- **Task:** in a waterjet head, hold orifice and mixing tube in line, and let garnet into the jet between them.
- **Datum:** the face that the orifice mount rests on; the jet runs down.
- **Orifice mount:** flange 12 × 3 mm, pilot 5.98 mm, 4 mm long. Jet 0.33 mm.
- **Above:** a nozzle tube with M16 × 1.5 outside thread. Its shoulder is at +24 mm and must stay free. Screwing up with 60 N m seals the orifice.
- **Below:** a carbide tube, 7.14 mm outside, 1.02 mm bore and 76 mm long, ends at −100 mm. A nut with M20 × 1.5 inside thread squeezes a ferrule round it; the nut's rim reaches −29 mm.
- **Garnet:** M6 hose barb, with its hose coming from the front and above.
- A leak at the orifice must show.
- 150 a year.

Alignment decides the shape. The jet has (1.02 − 0.33) / 2 = 0.345 mm of room each side in the carbide tube. The orifice pilot sits in a 6 mm bore and the carbide tube in a 7.17 mm bore. Both are cut from below in one chucking, so play adds only about 0.025 mm of offset at the carbide tube's mouth. The tube can also tilt by 0.03 mm over the 18 mm that its bore holds; over its 76 mm this brings the offset at the outlet to about 0.12 mm, still within the room.

The tube's top stops on a step at −24 mm. Below the 4 mm pilot this leaves a mixing chamber 20 mm long. The garnet passage, 3.5 mm wide, slopes down at 40° and meets the jet at −16 mm.

The body is 32 mm across and turned from 316, which stands the wet. Its top ends at +23 mm, 1 mm short of the shoulder, so the orifice takes all the force. 60 N m gives roughly 19 kN, which 14 mm of M16 thread carries easily. Flats 27 mm apart take a spanner.

A 2 mm weep hole beside the orifice flange lets a leak out.

The part in CadQuery (millimetres):

```python
"""Mixing body. The jet runs down the z axis; the datum, the face that the orifice mount rests on, lies at z = -421, and the front is +x."""

import cadquery as cq

WEEP_D = 2
HEAD_THREAD = 16
NUT_THREAD = 20
MIXER_TOP, MIXER_FLOOR, MIXER_LOW, MIXER_END = -398, -421, -449, -463
CHAMBER_D = 6
JET_Z = -521
FOCUS_D = 7.14
FOCUS_L = 76
GARNET_RISE = 40  # the garnet inlet rises toward the front

outer = [
    (NUT_THREAD / 2 - 1, MIXER_END),
    (NUT_THREAD / 2, MIXER_END + 1),
    (NUT_THREAD / 2, MIXER_LOW - 4),
    (NUT_THREAD / 2 - 1, MIXER_LOW - 3),
    (17.6 / 2, MIXER_LOW - 3),
    (17.6 / 2, MIXER_LOW),
    (15, MIXER_LOW),
    (16, MIXER_LOW + 1),
    (16, MIXER_TOP - 1),
    (15, MIXER_TOP),
]
inner = [
    ((FOCUS_D + 0.03) / 2, MIXER_END),
    ((FOCUS_D + 0.03) / 2, JET_Z + FOCUS_L),
    (CHAMBER_D / 2, JET_Z + FOCUS_L),
    (CHAMBER_D / 2, MIXER_FLOOR),
    (14.5 / 2, MIXER_FLOOR),
    (14.5 / 2, MIXER_FLOOR + 2.5),
    (HEAD_THREAD / 2, MIXER_FLOOR + 2.5),
    (HEAD_THREAD / 2, MIXER_TOP),
]
body = cq.Workplane("XZ").polyline(outer + inner[::-1]).close().revolve(360, (0, 0), (0, 1))

# Garnet inlet: spot face, M6 thread, tap drill and passage, as (distance from the jet, radius)
garnet = (
    cq.Workplane("XY")
    .polyline([
        (26, 0), (26, 5.5), (18, 5.5),
        (18, 3), (10, 3),
        (10, 2.5), (7, 2.5),
        (6.55, 1.75), (0, 1.75), (0, 0),
    ])
    .close()
    .revolve(360, (0, 0), (1, 0))
    .rotate((0, 0, 0), (0, 1, 0), -GARNET_RISE)
    .translate((0, 0, -437))
)

# Flats, 27 across
flats = (
    cq.Workplane("XY", origin=(0, 0, MIXER_TOP - 9))
    .pushPoints([(0, -16), (0, 16)])
    .box(64, 5, 14)
)

# Weep: it lets a leak out before it loads a thread
weep = cq.Workplane("XZ", origin=(0, 16, MIXER_FLOOR + 1.5)).circle(WEEP_D / 2).extrude(9)

result = body.cut(garnet).cut(flats).cut(weep)
```
